- Carries every module of a 12 kg floor robot with a 5 kg parcel.
- Datum: plate underside, midway between the wheels; x across, y forward, mm.
- Supports: two pivot hangers below, M5 at (±108, 35.5) and (±128, 35.5), 4 mm dowels at (±98, 35.5) and (±138, 35.5); a rear castor on a 38 square of M4 round (0, -166).
- Front castor arms rise through the plate within x = ±25, y = 132 to 205, and rock.
- Tilt unit on top: M5 at x = -4, 58, 102 and y = 78, 110. Its arms swing down past the plate at x over 111, y = 54 to 134; its rod needs a 16 slot on y = 94 from x = 60. The M4 studs of its two rubber stops reach down through the plate at (-4, 94) and (40, 81.5).
- Lower shell: M4 at (±112, ±182).
- Charging port at the rear: M4 at x = ±56, 18 up, on a face at y = -205.
- Also a battery, a camera, five circuit boards, the tilt unit's home sensor on M3 at (90, 149) and (104, 149), and two 20 mm bushings for the drives' cables.
- Width between the wheel wells: 310.
- About 160 N rests on it. Sag at (±19, 120) must stay well under 2.5, and at (±137, -38), over the drives' rubber stops, well under 1.5. 3,000 needed yearly.

Sag decides the material. At the same thickness aluminium bends three times as far as steel, and there are only 2.5 mm before the rocking arms touch, and 1.5 mm at the drives' stops. I take 3 mm S355. I estimate 1.1 mm of sag at the arms under load. For the drives' stops, which lie nearer the hangers, I have no figure yet, and 1.1 mm would be too much there. Both are to be measured. The price is a mass of about 2.6 kg.

A laser cuts the outline, the window for the castor arms and the bay for the tilt arms in one flat blank 304 mm wide. Only two tabs are bent up, to hold the charging port.

Most holes are sized for clinched nuts, studs and standoffs, so modules are screwed down from one side. The hanger dowel holes are reamed to 4.1 mm, because they set the pivot line. The shell's holes are 5 mm, which takes up the scatter of a large moulding.

CAD program (CadQuery, mm):

```python
"""Chassis plate."""

import cadquery as cq

TOWER_X, TOWER_Y, TOWER_HOLE_D = 112, 182, 5  # the plate's holes take up the moulding's scatter
PLATE_Z, PLATE_T = 61, 3
PLATE_X, PLATE_YS, PLATE_CUTS = 152, (-196, 220), ((40, 44), (52, 66))  # half width, rear and front edge, their cut corners
PLATE_BAY_X, PLATE_BAY_YS = 110, (50, 138)  # the bay in which the tilt arms swing
GROMMETS, GROMMET_D = [(56, -53), (-56, -53)], 20
CLEAR = {3: 3.4, 4: 4.5, 5: 5.5, 6: 6.6}  # ISO 273, medium
CLINCH = {3: (4.2, 6.3, 1.5), 4: (5.4, 7.9, 2), 5: (6.4, 8.7, 2)}  # self-clinching nuts: shank, body, height
DOWEL_SLIP_D = 4.1
HINGE_X = 155
ARM_YS = (60, 128)
TILT_Y = sum(ARM_YS) / 2
CRANK_STOPS = [(-4, TILT_Y), (40, TILT_Y - 12.5)]  # the studs of the tilt unit's two rubber stops reach through here
FRAME_SCREWS = [(x, TILT_Y + y) for x in (-4, 58, 102) for y in (-16, 16)]
ROD_SLOT_X, ROD_SLOT_W = 60, 16
MAGNET_AT = (-58, 5)
SENSOR_AT, SENSOR_PITCH = (HINGE_X + MAGNET_AT[0], 149), 14
REAR_CASTOR_Y = -166
CASTOR_BOLTS = 38
CASTOR_WINDOW_W = 58
CASTOR_WINDOW_YS = (130, 208)
CASTOR_STUD_D = 4
BEAM_Y = 28
BEAM_T = 15
BOGIE_Y = BEAM_Y + BEAM_T / 2
HANGER_SCREW_XS, HANGER_DOWEL_XS = (128, 108), (138, 98)
PORT_BACK_Y = PLATE_YS[0] - 3 * PLATE_T
PORT_EAR_X, PORT_EAR_Z, PORT_TAB_W = 56, 79, 20
BATTERY_AT, BATTERY = (-5, -120), (250, 100, 46)
STRAP_X = 88
STRAP_GROOVE = 2
STRAP_SPAN = BATTERY[1] - 2 * STRAP_GROOVE + 1
STRAP_HOLE_Y = STRAP_SPAN / 2 + 12
STRAP_SCREWS = [(BATTERY_AT[0] + sx * STRAP_X, BATTERY_AT[1] + sy * STRAP_HOLE_Y) for sx in (1, -1) for sy in (1, -1)]
CAMERA_SCREW_Y = 16
CAMERA_PEG_X = 14
CAMERA_PEG_D = 3
BOARD_HOLES = (56, 70)
BOARDS = {"Servo board-1": (117, 0), "Servo board-2": (-117, 0), "Servo board-3": (-47, 0), "Power board-1": (-117, 81), "Controller board-1": (-47, 81)}


def corners(x, y):
    return [(sx * x, sy * y) for sy in (1, -1) for sx in (1, -1)]


TOWERS = corners(TOWER_X, TOWER_Y)


def around(centre, offsets):
    return [(centre[0] + x, centre[1] + y) for x, y in offsets]


HANGER_SCREWS, HANGER_DOWELS = ([(s * x, BOGIE_Y) for s in (1, -1) for x in xs] for xs in (HANGER_SCREW_XS, HANGER_DOWEL_XS))
STANDOFFS = [p for at in BOARDS.values() for p in around(at, corners(BOARD_HOLES[0] / 2, BOARD_HOLES[1] / 2))]
CASTOR_SCREWS = corners(CASTOR_BOLTS / 2, CASTOR_BOLTS / 2)
REAR_CASTOR_SCREWS = around((0, REAR_CASTOR_Y), CASTOR_SCREWS)
SENSOR_SCREWS = around(SENSOR_AT, [(SENSOR_PITCH / 2, 0), (-SENSOR_PITCH / 2, 0)])
CAMERA_SCREWS, CAMERA_PEGS = [(0, CAMERA_SCREW_Y), (0, -CAMERA_SCREW_Y)], [(CAMERA_PEG_X, 5), (-CAMERA_PEG_X, 5)]

(rear, front), (rear_cut, front_cut) = PLATE_YS, PLATE_CUTS
slot = TILT_Y - ROD_SLOT_W / 2, TILT_Y + ROD_SLOT_W / 2
holes = [(CLEAR[5], HANGER_SCREWS), (DOWEL_SLIP_D, HANGER_DOWELS), (TOWER_HOLE_D, TOWERS), (CLEAR[3], CAMERA_SCREWS), (CAMERA_PEG_D + 0.2, CAMERA_PEGS),
         (CLEAR[6], CRANK_STOPS), (GROMMET_D, GROMMETS), (CLINCH[3][0], STANDOFFS + SENSOR_SCREWS),
         (CASTOR_STUD_D, REAR_CASTOR_SCREWS), (CLINCH[4][0], STRAP_SCREWS), (CLINCH[5][0], FRAME_SCREWS)]

side = [(PLATE_X - rear_cut[0], rear), (PLATE_X, rear + rear_cut[1]), (PLATE_X, front - front_cut[1]), (PLATE_X - front_cut[0], front)]
bay = [(PLATE_X, PLATE_BAY_YS[0]), (PLATE_BAY_X, PLATE_BAY_YS[0]), (PLATE_BAY_X, slot[0]), (ROD_SLOT_X, slot[0]),
       (ROD_SLOT_X, slot[1]), (PLATE_BAY_X, slot[1]), (PLATE_BAY_X, PLATE_BAY_YS[1]), (PLATE_X, PLATE_BAY_YS[1])]
half = [*side[:2], *bay, *side[2:]]
# the bays are cut on both sides, the left one without the rod's slot
left = [(-x, y) for x, y in side[::-1]]
plate = cq.Workplane("XY").polyline(half + left).close().extrude(PLATE_T).edges("|Z").fillet(4)

window = (
    cq.Workplane("XY", origin=(0, sum(CASTOR_WINDOW_YS) / 2, 0))
    .rect(CASTOR_WINDOW_W, CASTOR_WINDOW_YS[1] - CASTOR_WINDOW_YS[0])
    .extrude(PLATE_T)
    .edges("|Z")
    .fillet(6)
)
plate = plate.cut(window)
for d, spots in holes:
    plate = plate.cut(cq.Workplane("XY").pushPoints(spots).circle(d / 2).extrude(PLATE_T))

for x in (PORT_EAR_X, -PORT_EAR_X):  # tabs for the charging port
    top = PORT_EAR_Z + 8 - PLATE_Z
    tab = (
        cq.Workplane("YZ", origin=(x, 0, 0))
        .moveTo(rear + 2, 0)
        .lineTo(PORT_BACK_Y + 2 * PLATE_T, 0)
        .tangentArcPoint((-2 * PLATE_T, 2 * PLATE_T), relative=True)
        .lineTo(PORT_BACK_Y, top)
        .lineTo(PORT_BACK_Y + PLATE_T, top)
        .lineTo(PORT_BACK_Y + PLATE_T, 2 * PLATE_T)
        .tangentArcPoint((PLATE_T, -PLATE_T), relative=True)
        .lineTo(rear + 2, PLATE_T)
        .close()
        .extrude(PORT_TAB_W / 2, both=True)
    )
    screw = (
        cq.Workplane("XZ", origin=(x, PORT_BACK_Y, PORT_EAR_Z - PLATE_Z))
        .circle(CLINCH[4][0] / 2)
        .extrude(1.5 * PLATE_T, both=True)
    )
    plate = plate.union(tab).cut(screw)

result = plate
```
